Between the thick part of a small robot's forearm and its slimmer neck there is a 4 mm gap, and it holds four screw heads. I need a piece that transmits the clamping force across it and leaves the heads free.

Centreline datum, y across, z up. The inner face is 46 × 27 mm. Cap heads of M2.5 screws, 4.5 mm in diameter and 2.5 mm high, stand on it at (±18.8, ±10.5). The neck beyond is a cross 34 mm wide and 27 mm high. Four M2.5 through screws at (±8, 0) and (0, ±8) clamp everything together. An 8 mm bore runs along the centreline through both neighbours.

Bending of about 1.2 N m acts in the vertical plane, so support is wanted at full height. 500 a year, indoors.

The gap sets the thickness at 4 mm, more than the 2.5 mm heads, so nothing beyond them needs pockets. I cut the piece by laser from 4 mm black ABS.

A rectangle as large as the inner face would lie on the screw heads, and one that just misses them could be 33 mm wide at most. A cross reaches further sideways. Its upright arm is 22 mm wide and the full 27 mm high, where bending presses hardest. Its level arm is 40 mm wide and 12 mm high.

Scallops of 9 mm radius join the arms and pass each head with about 2 mm to spare. They also avoid a sharp inner corner, where ABS would crack first. Four 2.9 mm holes take the through screws, and an 8 mm bore goes through the centre.

The model, in OpenSCAD:

```openscad
// Step plate. x runs across (the brief's y), y up (the brief's z) and z through the thickness.

$fn = 96;

PLATE = 4;
CLEAR = 2.9;  // clearance hole for M2.5, ISO 273 medium
STACK = [46, 27];
// diameters: the circle of the four through screws, and the centre bore
STACK_CIRCLE = 16;
STACK_BORE = 8;
STEP_ARMS = [20, 6, 11, 9];  // across, low, narrow, scallop

eps = 0.01;

function polar(radius, angle) = radius * [cos(angle), sin(angle)];

function circle_of(radius, count, start = 0) =
    [for (k = [0 : count - 1]) polar(radius, start + k * 360 / count)];

STACK_CENTRE_HOLES = circle_of(STACK_CIRCLE / 2, 4);

// A cross as high as the inner face, scalloped between its arms to pass the four screw heads.
module cross_plate(across, low, narrow, scallop) {
    high = STACK[1] / 2;

    // The scallop's centre lies outside the chord between the arms' corners.
    chord = [across - narrow, high - low];
    length = norm(chord);
    out = [chord[1], chord[0]] / length;
    centre = [across + narrow, low + high] / 2
        + out * sqrt(pow(scallop, 2) - pow(length / 2, 2));

    difference() {
        linear_extrude(PLATE)
            difference() {
                square([2 * across, 2 * high], center = true);
                for (x = [-1, 1], y = [-1, 1])
                    translate([x * centre[0], y * centre[1]])
                        circle(r = scallop);
            }

        translate([0, 0, -eps])
            cylinder(d = STACK_BORE, h = PLATE + 2 * eps);

        for (p = STACK_CENTRE_HOLES)
            translate([p[0], p[1], -eps])
                cylinder(d = CLEAR, h = PLATE + 2 * eps);
    }
}

cross_plate(STEP_ARMS[0], STEP_ARMS[1], STEP_ARMS[2], STEP_ARMS[3]);
```
